- Rotor shaft and output of a servo motor, 8000 rpm. Datum: mounting face, plus rearward.
- Output: plain 9 j6, from -20 to 0 mm, M3 thread 9 mm deep in the end. Belt pull 200 N at -10 mm; peak torque 1.33 N·m.
- Front bearing 12 x 28 x 8, from 9.7 to 17.7 mm, 12 mm circlip in front. A seal may run on a 12 mm journal ahead of it.
- Two rotor cores, 12 mm bore, 29.5 to 59.5 mm, bonded, with one key 4 x 4 x 20.
- Brake hub, 10 mm bore, 73.65 to 85.65 mm, 0.2 mm shim in front, key 3 x 3 x 10; holds 2 N·m.
- Rear bearing 8 x 22 x 7, from 101.3 to 108.3 mm, 8 mm circlip behind.
- Encoder: 1:3 taper, 5.5 mm at its mouth at 112 mm, drawn in by an M3 screw.
- 12,000 a year.

Bending is mild. At the front bearing it is 200 N x 23.7 mm = 4.7 N·m, or 28 MPa on 12 mm, and about the same at the 9 mm step. Strength doesn't decide the steel; the surface does. Quenched and tempered 42CrMo4 resists bruising from pressed bearings and clamped pulleys. Tempering alone leaves it too soft for a seal, though: at 8000 rpm the lip runs at π x 12 mm x 133 rev/s = 5 m/s, which calls for about 55 HRC, and this steel has less than 40. The journal is therefore induction-hardened to 55 HRC from 1 to 8 mm, which stops short of the circlip groove, and then plunge-ground, so that no spiral marks carry oil past the lip. Every shaft gets this, since a seal may be pressed in later. It costs a hardening step before the bearing seats are ground, and one more diameter to grind.

A single 16 mm collar is the largest diameter. Behind it the seats step down from 12 to 10 to 8 mm, so cores, hub and bearing all go on from the tail. Each bonded seat is 0.03 mm under its bore, to leave room for the compound, and the length after it is 0.2 mm under the same bore.

Both bearing seats are ground to k5. At the rear that grip keeps the ring from sliding toward its circlip and changing the brake's gap. The front of the collar stops the front bearing. The keyways are 2.5 and 1.8 mm deep, and a small drilled mark on the output face shows the encoder's zero.

The part in CadQuery (millimetres):

```python
"""Shaft."""

import cadquery as cq

LEAD_IN = 0.5
SPIGOT_L = 4.5
M3 = 3
M3_PITCH = 0.5
FLANGE_T = 9
FRONT_BEARING = (12, 28, 8)
FRONT_BEARING_AT = 9.7
COLLAR_AT = FRONT_BEARING_AT + FRONT_BEARING[2]
SHIM_T = 0.2
HOUSING_L = 94
STACK_AT = 29.5
CORE_BORE = 12
CORE_L = 15
GLUE = 0.03
CORE_KEY = (4, 20)
CORE_KEY_SINK = 2.5
HUB_KEY = (3, 10)
HUB_KEY_SINK = 1.8
PLATE_AT = FLANGE_T + HOUSING_L
PLATE_FACE_AT = PLATE_AT - SPIGOT_L
REAR_BEARING = (8, 22, 7)
REAR_BEARING_AT = 101.3
REAR_BEARING_END = REAR_BEARING_AT + REAR_BEARING[2]
BRAKE_L = 19.5
BRAKE_AT = PLATE_FACE_AT - BRAKE_L
BRAKE_GAP = 0.15
ARMATURE_T = 2.7
ARMATURE_AT = BRAKE_AT - ARMATURE_T
HUB_L = 12
HUB_BORE = 10
HUB_FLANGE_T = 2.5
HUB_AT = ARMATURE_AT - BRAKE_GAP - HUB_FLANGE_T
OUTPUT_D = 9
OUTPUT_L = 20
OUTPUT_THREAD_L = 9
MARK_D, MARK_R, MARK_DEPTH = 1, 3, 0.3  # encoder zero, on the end face
BEARING_FIT, RELIEF = 0.005, 0.2  # k5 under the bearings; the cores and the brake's hub slip on and are bonded
JOURNAL_CLIP = (11.5, 1.1, 1, 3.3, 1.8, 1.7, 3.4, 3.3)  # DIN 471 12: groove's diameter and width; thickness, lug, width, plier hole, lug's width, gap
TAIL_CLIP = (7.6, 0.9, 0.8, 3.2, 1.5, 1.2, 2.4, 1.8)  # DIN 471 8
TAIL_GROOVE = (REAR_BEARING_END + TAIL_CLIP[2] - TAIL_CLIP[1], REAR_BEARING_END + TAIL_CLIP[2])
COLLAR_D, TAIL_AT, STEP_CHAMFER = 16, 112, 0.3
CONE_D, CONE_SMALL_D, CONE_L, TAIL_THREAD_L = 5.5, 4, 4.5, 7  # the encoder's 1:3 taper


def turned(points):
    """A closed outline of (radius, z) points, revolved about z."""
    return cq.Workplane("XZ").polyline(points).close().revolve(360, (0, 0, 0), (0, 1, 0))


def ring(bore, outside, start, end):
    """A plain ring about z."""
    r, big = bore / 2, outside / 2
    return turned([(big, start), (big, end), (r, end), (r, start)])


def drilled(d, depth, start=0, way=1):
    """A blind hole with the drill's point, along z, as a solid to subtract."""
    return turned([(0, start), (d / 2, start), (d / 2, start + way * depth), (0, start + way * (depth + 0.3 * d))])


def tapped(d, pitch, depth, start=0, way=1):
    """A blind thread, with the core hole that goes on under it."""
    core, floor = (d - pitch) / 2, depth + 2 * pitch
    steps = [(0, 0), (d / 2, 0), (d / 2, depth), (core, depth), (core, floor), (0, floor + 0.6 * core)]
    return turned([(r, start + way * z) for r, z in steps])


def shaft_front():
    """The shaft's outline as (radius, z), from the output end to the collar."""
    # the journal is induction-hardened to 55 HRC from 1 to 8 mm, then plunge-ground, for a seal's lip
    r, journal, seat = OUTPUT_D / 2, FRONT_BEARING[0] / 2, (FRONT_BEARING[0] + BEARING_FIT) / 2
    floor, groove, c = JOURNAL_CLIP[0] / 2, FRONT_BEARING_AT - JOURNAL_CLIP[1], STEP_CHAMFER
    return [(r - LEAD_IN, -OUTPUT_L), (r, LEAD_IN - OUTPUT_L), (r, 0), (journal - LEAD_IN, 0), (journal, 2 * LEAD_IN), (journal, groove),
            (floor, groove), (floor, FRONT_BEARING_AT), (seat, FRONT_BEARING_AT), (seat, COLLAR_AT), (COLLAR_D / 2 - c, COLLAR_AT), (COLLAR_D / 2, COLLAR_AT + c)]


def shaft_seats():
    """Behind the collar: diameter, start and end of the seats for the cores, the brake hub and the rear bearing."""
    return [(CORE_BORE - GLUE, STACK_AT, STACK_AT + 2 * CORE_L), (HUB_BORE - GLUE, HUB_AT - SHIM_T, HUB_AT + HUB_L),
            (REAR_BEARING[0] + BEARING_FIT, REAR_BEARING_AT, TAIL_AT)]


def shaft_rear():
    """The shaft's outline from the collar to the tail: each seat is followed by a lead-in and a relieved length."""
    c, points, shoulder = STEP_CHAMFER, [], COLLAR_D / 2
    for d, start, end in shaft_seats():
        points += [(shoulder, start), (d / 2, start)]
        shoulder = round(d) / 2 - RELIEF / 2
        points += [(d / 2, end), (shoulder, end + c)] if end < TAIL_AT else [(d / 2, end - c), (d / 2 - c, end)]
    return points


def keyways():
    """Width, length, middle and floor radius of the two keyways."""
    return [(*CORE_KEY, STACK_AT + CORE_L, CORE_BORE / 2 - CORE_KEY_SINK), (*HUB_KEY, HUB_AT + HUB_L / 2, HUB_BORE / 2 - HUB_KEY_SINK)]


shaft = turned([(0, -OUTPUT_L), *shaft_front(), *shaft_rear(), (CONE_D / 2, TAIL_AT), (CONE_SMALL_D / 2, TAIL_AT - CONE_L), (0, TAIL_AT - CONE_L)])

# the tail's circlip groove, the thread at each end, the zero mark and the keyways
countersink = turned([(0, -OUTPUT_L), (M3 / 2 + STEP_CHAMFER, -OUTPUT_L), (M3 / 2, STEP_CHAMFER - OUTPUT_L), (0, STEP_CHAMFER - OUTPUT_L)])
shaft = (
    shaft.cut(ring(TAIL_CLIP[0], COLLAR_D, *TAIL_GROOVE))
    .cut(tapped(M3, M3_PITCH, OUTPUT_THREAD_L, -OUTPUT_L))
    .cut(countersink)
    .cut(tapped(M3, M3_PITCH, TAIL_THREAD_L, TAIL_AT - CONE_L, -1))
    .cut(drilled(MARK_D, MARK_DEPTH, -OUTPUT_L).translate((0, MARK_R, 0)))
)
for width, length, middle, floor in keyways():
    key_plane = cq.Plane(origin=(0, floor, middle), xDir=(0, 0, 1), normal=(0, 1, 0))
    shaft = shaft.cut(cq.Workplane(key_plane).slot2D(length, width).extrude(width))

result = shaft
```
